- Gives a rotary lip seal its running track on a fixed axle, and passes the nut's clamping force to a bearing.
- Datum: the rear face of the 6003 bearing's inner ring, which is about 22.8 mm across.
- Axle journal: 17.006 mm diameter, ending in a shoulder 8.5 mm from the datum.
- The next part in the clamped stack lies 9 mm from the datum.
- Seal 22 x 32 x 7, turning with the hub, from 0.5 to 7.5 mm, with its lip at about 2.5 mm, open toward the bearing. The sleeve is pushed in after the seal is in place.
- Water must not creep along the journal; a 17 x 1 O-ring is available.
- Clamping force about 19 kN, from 60 N m on an M16 nut.
- Wet, dusty floors; up to 290 rpm.
- Needed: 4,000 a year.

Grit under a seal lip cuts a groove into soft steel, so the track is case hardened and ground. 16MnCr5 turns easily before hardening and keeps a tough core under the clamp load.

The seal sets the outside at 22 mm, which also keeps the end face on the inner ring alone. The length is 9 mm, half a millimetre past the axle's shoulder, so the nut's force must go through the sleeve. The bore has 0.04 mm of play and slides on by hand.

An internal groove 1.3 mm wide squeezes the O-ring by a fifth. The wall over it is 1.7 mm, and there the clamp gives 19,000 N / 108 mm² = 175 MPa. The end toward the bearing has a polished radius of 1 mm. A taper of 0.4 mm over 1 mm would start at 21.2 mm. That is too wide: the free lip of a seal for a 22 mm shaft can be narrower, and the edge would then cut it. The radius starts at 20 mm, inside the free lip, and spreads it without folding it, as the sleeve enters from the seal's back. It ends 1 mm from the datum, so the lip stays on the full track even if the seal sits a little off its place. The end face carries 19,000 N / 70 mm² = 271 MPa, which the hardened steel bears.

The part in build123d (millimetres):

```python
"""Seal sleeve, with its axis on z.

The end on the bearing, which is the brief's datum, is at z = 9; z = 0 is the end at the next part in the stack.
REAR_BEARING_Z and MOUNT_Z are places along the whole wheel's axle and only give the length here.
"""

from build123d import *

BEARINGS = {"6001": (12, 28, 8), "6003": (17, 35, 10), "698": (8, 19, 6), "6801": (12, 21, 5), "6803": (17, 26, 5), "6903": (17, 30, 7)}
REAR_BEARING = BEARINGS["6003"]
REAR_BEARING_Z = -28
SEAL = (22, 32, 7)
CORD_GROOVE = 0.8
SLEEVE_RING = 17
SLEEVE_GROOVE_W = 1.3
JOURNAL_PRESS = 0.006
JOURNAL_D = REAR_BEARING[0] + JOURNAL_PRESS
MOUNT_Z = -37
SEAL_SLEEVE_BORE, SEAL_SLEEVE_L = JOURNAL_D + 0.04, REAR_BEARING_Z - MOUNT_Z


def section(*points, mirrored=False):
    """Half a section through (r, z) points, to revolve about z; mirrored adds the same points below z = 0."""
    points = [*points, *((r, -z) for r, z in reversed(points) if mirrored and z)]
    with BuildSketch(Plane.XZ) as sketch:
        with BuildLine():
            Polyline(*points, close=True)
        make_face()
    return sketch.sketch


bore, track = SEAL_SLEEVE_BORE / 2, SEAL[0] / 2
with BuildPart() as sleeve:
    revolve(section((bore, 0), (track, 0), (track, SEAL_SLEEVE_L), (bore + 0.3, SEAL_SLEEVE_L), (bore, SEAL_SLEEVE_L - 0.3)), axis=Axis.Z)
    fillet(sleeve.edges().group_by(Axis.Z)[-1].sort_by(SortBy.LENGTH)[-1], 1)  # polished, to spread the seal's lip
    with Locations((0, 0, SEAL_SLEEVE_L / 2)):
        Cylinder(SLEEVE_RING / 2 + CORD_GROOVE, SLEEVE_GROOVE_W, mode=Mode.SUBTRACT)

result = sleeve.part
```
